Along the ridge of a field robot's solar roof runs one member that ties the roof frame together and carries the aerials, twelve a year, in the open. It fits between end rails 3334 mm apart; from its middle, 40 mm rafters are welded to both sides at ±140 and ±1470 mm, their undersides 80 mm below its top, and a cover strip is screwed down with M5 at ±135 and ±1465 mm, 30 mm either side of the centreline. On the centreline, hollow studs of 16 mm with a 1 mm pitch stand at −1200, −270 and 1170 mm and of 12 mm at −135 and 100 mm, and their five 5 mm leads must leave downward at −575 mm, protected from rain and chafing.

The leads decide the form. A closed tube carries the roof and hides five cables, so no separate duct is needed.

I choose 80 × 80 × 3 mm in 6063. Its height runs from the strip's seat to the rafters' undersides, so each rafter meets a flat side over almost its full height. Its width leaves room for two rows of screws 60 mm apart, with the studs between them. As a beam it is hardly loaded: 500 N in the middle of the 1330 mm between rafters makes about 7 MPa.

The studs' holes are at thread size, 16 and 12 mm, and the 3 mm wall gives three turns at a 1 mm pitch. Eight countersunk holes take flush M5 rivet nuts for the strip.

Below, a 40 mm hole takes a rubber grommet with a 30 mm bore. The length is sawn square and drilled in a jig before welding.

The part in OpenSCAD (millimetres):

```openscad
// Spine. The origin is on the tube's axis at its -1667 end, so the brief's middle is at x = 1667 and the top at z = 40.

$fn = 96;
eps = 0.01;

RIVET_NUT = 7;  // hole of an M5 rivet nut
NUT_SINK = 1.5;  // depth of the flush head
MODULE_L = 1660;
MODULE_X = 5;  // inner corner of each module
GABLE_X = MODULE_X + MODULE_L + 2;
STRIP_SCREWS = [for (x = both([135, 1465]), y = both([30])) [x, y]];
ANTENNA_X = [-1200, 1170];
BEACON_X = -270;
PUCK_X = [-135, 100];
ANTENNA_STUD = 16;  // hollow studs of 1 mm pitch
PUCK_STUD = 12;
SPINE_W = 80;
SPINE_H = 80;
SPINE_WALL = 3;
SPINE_LENGTH = 2 * GABLE_X;
SPINE_R = 2;
SPINE_PORT_X = -575;
SPINE_PORT = 40;

function both(values) = [for (value = values, side = [-1, 1]) side * value];

// A hole through the top wall.
module drill(d) {
    translate([0, 0, SPINE_H / 2 - SPINE_WALL - eps])
        cylinder(d = d, h = SPINE_WALL + 2 * eps);
}

// Countersunk hole for a flush rivet nut.
module nut_hole() {
    drill(RIVET_NUT);
    translate([0, 0, SPINE_H / 2 - NUT_SINK])
        cylinder(r1 = RIVET_NUT / 2, r2 = RIVET_NUT / 2 + NUT_SINK + eps, h = NUT_SINK + eps);
}

// A length of square stock along +x from the origin.
module saw() {
    rotate([90, 0, 90])
        linear_extrude(SPINE_LENGTH)
            difference() {
                offset(r = SPINE_R)
                    square([SPINE_W - 2 * SPINE_R, SPINE_H - 2 * SPINE_R], center = true);
                square([SPINE_W - 2 * SPINE_WALL, SPINE_H - 2 * SPINE_WALL], center = true);
            }
}

middle = SPINE_LENGTH / 2;

difference() {
    saw();
    translate([middle, 0, 0]) {
        for (spot = STRIP_SCREWS)
            translate(spot) nut_hole();
        for (x = concat(ANTENNA_X, [BEACON_X]))
            translate([x, 0, 0]) drill(ANTENNA_STUD);
        for (x = PUCK_X)
            translate([x, 0, 0]) drill(PUCK_STUD);
        translate([SPINE_PORT_X, 0, 0])
            mirror([0, 0, 1]) drill(SPINE_PORT);
    }
}
```
